Five a year. The spool winds eight 0.8 mm lines at once. Heights are from its underside.
- Bearings: two of 25 × 37 × 7, at 0 to 7 and 10.7 to 17.7. A loose ring, 28 mm outside, lies between their inner rings and needs centring while the axle goes in.
- Drive: GT2 belt, 6 mm wide, centred at 4.7, from a 20-tooth pulley; 6:1 wanted.
- Lines: eight, evenly spaced, leaving near 14.2. Each must come in by 152 mm within 205 degrees.
- End stop on the frame: radii 25 to 36 mm, 20 degrees wide, centred at 102.5 degrees, reaching down to 13.2. The spool must meet it at both ends of the 205 degrees.
- End switches: radius 34 mm, 8.5 and 151.5 degrees, faces at 21.7; a 6 × 3 mm magnet works them.
- Above the hub an axle flange, 40 mm across, starts at 18.2.
- Torque: 1.1 N m winding, 5.4 N m at servo stall.

Taking in 152 mm over 205 degrees needs a winding radius of 42.4 mm, so the drum is 84 mm across. Each line makes less than a turn. All eight lie in one layer between 96 mm flanges 8 mm apart, and wind at the same radius.

For 6:1 the belt needs 120 teeth. I print pulley and drum as one nylon piece, so no joint carries the 5.4 N m. The drum's lower flange is also the belt's upper one. Powder printing gives teeth, hollows and knot holes at no extra work, but not a bearing fit, so the two seats are bored to 36.96 mm afterwards.

A shoulder separates the outer rings, and a 2 mm rib with a 28.6 mm bore centres the loose ring. Two 14-degree dogs stand inside the drum and meet the frame's stop at either end. The stop passes inside the drum wall, clear of the knots. A boss holds the magnet 1.5 mm under the switches.

The part in CadQuery (millimetres):

```python
"""Spool. Drum and 120-tooth pulley in one. Its origin is the middle of its underside.
The constants that end in _Z, and SPOOL_BOTTOM, are heights from the top of the frame's deck, 54.2 above that underside."""

import math
import cadquery as cq

LEAD_IN = 0.4
ARMS = 8
BOWL_DEPTH = 31
LINE_D = 0.8
LINE_Z = -40
KNOT_RISE = 3
SPOOL_D, DRUM_D, DRUM_W, DRUM_WALL, SPOOL_FLANGE_T, SPOOL_HUB_D = 96, 84, 8, 2.5, 2, 45
BELT_PITCH = 2
BELT_GROOVE = 1.2
BELT_GROOVE_DEPTH = 0.75
BELT_CORD = 0.25
SPOOL_TEETH = 120
TEETH_W = 7
BELT_FLANGE_T = 1.2
BELT_FLANGE_H = 2.5
BELT_Z = LINE_Z - DRUM_W / 2 - SPOOL_FLANGE_T - TEETH_W / 2
SPOOL_BOTTOM = BELT_Z - TEETH_W / 2 - BELT_FLANGE_T
MAIN_D = 37
MAIN_W = 7
MAIN_SEAT = 36.96
AXLE_FLANGE_T = 5
AXLE_SHOULDER_H = 0.5
UPPER_BEARING_Z = -BOWL_DEPTH - AXLE_FLANGE_T - AXLE_SHOULDER_H - MAIN_W
SPACER_PILOT_D, SPACER_PILOT_T = 28.6, 2
SPOOL_TURN = 205  # degrees, in which each line comes in by 152 mm
STOP_ANGLE = 102.5
STOP_ARC = 20
DOG_ARC = 14
MAGNET_T = 3
MAGNET_SEAT = 6.2
MAGNET_R = 34
MAGNET_ANGLE = 157.5
MAGNET_BOSS_D = 9


def pulley_d(teeth):
    return teeth * BELT_PITCH / math.pi - 2 * BELT_CORD


def cylinder(r, height, z=0, x=0, y=0):
    """An upright cylinder on the point x, y, z."""
    return cq.Workplane("XY", origin=(x, y, z)).circle(r).extrude(height)


def sector(radii, start, arc, z):
    """Part of a ring, anticlockwise from the angle start."""
    angles = [math.radians(start + arc * step) for step in (0, 0.5, 1)]
    inner, outer = ([(r * math.cos(a), r * math.sin(a)) for a in angles] for r in radii)
    return (
        cq.Workplane("XY", origin=(0, 0, z))
        .moveTo(*inner[0])
        .lineTo(*outer[0])
        .threePointArc(outer[1], outer[2])
        .lineTo(*inner[2])
        .threePointArc(inner[1], inner[0])
        .close()
    )


def belt_teeth(teeth, width, z):
    """The toothed part of a GT2 pulley."""
    return (
        cq.Workplane("XY", origin=(0, 0, z))
        .circle(pulley_d(teeth) / 2)
        .extrude(width)
        .polarArray(pulley_d(teeth) / 2, 0, 360, teeth)
        .slot2D(2 * BELT_GROOVE_DEPTH, BELT_GROOVE)
        .cutBlind(width)
    )


drum = LINE_Z - SPOOL_BOTTOM
web, hub_top = drum - DRUM_W / 2, UPPER_BEARING_Z + MAIN_W - SPOOL_BOTTOM
rim, top = pulley_d(SPOOL_TEETH) / 2, drum + DRUM_W / 2 + SPOOL_FLANGE_T
starts = (STOP_ANGLE + STOP_ARC / 2, STOP_ANGLE - STOP_ARC / 2 - SPOOL_TURN - DOG_ARC)

groove = (
    cq.Workplane("XY", origin=(0, 0, web))
    .circle(SPOOL_D)
    .circle(DRUM_D / 2)
    .extrude(DRUM_W)
    .edges(cq.selectors.RadiusNthSelector(0))
    .fillet(1)
)
part = (
    cylinder(rim + BELT_FLANGE_H, BELT_FLANGE_T)
    .union(belt_teeth(SPOOL_TEETH, TEETH_W, BELT_FLANGE_T))
    .union(cylinder(SPOOL_D / 2, DRUM_W + 2 * SPOOL_FLANGE_T, web - SPOOL_FLANGE_T))
    .cut(groove)
)

# Hollow above and below the web; the lines are knotted inside the drum
part = (
    part.cut(cylinder(DRUM_D / 2 - DRUM_WALL, 2 * DRUM_W, web))
    .cut(cylinder(rim - DRUM_WALL - BELT_GROOVE_DEPTH, web - SPOOL_FLANGE_T))
    .union(cylinder(SPOOL_HUB_D / 2, hub_top))
)
line_hole = (
    cq.Workplane("YZ", origin=(DRUM_D / 2, 0, drum + KNOT_RISE))
    .circle(LINE_D / 2 + 0.3)
    .extrude(1.5 * DRUM_WALL, both=True)
)
for arm in range(ARMS):
    part = part.cut(line_hole.rotate((0, 0, 0), (0, 0, 1), arm * 360 / ARMS))

# Two dogs meet the frame's stop at the ends of the travel, and a magnet works the end switches
for start in starts:
    dog = sector((SPOOL_HUB_D / 2 - 1, DRUM_D / 2 - 1), start, DOG_ARC, web)
    part = part.union(dog.extrude(top - web))
magnet_x = MAGNET_R * math.cos(math.radians(MAGNET_ANGLE))
magnet_y = MAGNET_R * math.sin(math.radians(MAGNET_ANGLE))
part = part.union(cylinder(MAGNET_BOSS_D / 2, top - web, web, magnet_x, magnet_y))
part = part.cut(cylinder(MAGNET_SEAT / 2, MAGNET_T, top - MAGNET_T, magnet_x, magnet_y))

# Two bearing seats with a shoulder between them, and a rib that centres the spacer
part = part.cut(cylinder(SPACER_PILOT_D / 2, hub_top))
for z in (0, (hub_top + SPACER_PILOT_T) / 2):
    part = part.cut(cylinder(MAIN_D / 2 - 1.5, (hub_top - SPACER_PILOT_T) / 2, z))
for z in (0, hub_top - MAIN_W):
    part = part.cut(cylinder(MAIN_SEAT / 2, MAIN_W, z))
mouths = [(MAIN_SEAT / 2, 0), (MAIN_SEAT / 2, hub_top), (MAGNET_SEAT / 2, top)]
part = (
    part.edges("%CIRCLE")
    .filter(lambda e: any(abs(e.radius() - r) < 0.001 and abs(e.Center().z - z) < 0.001 for r, z in mouths))
    .chamfer(LEAD_IN)
)

result = part
```
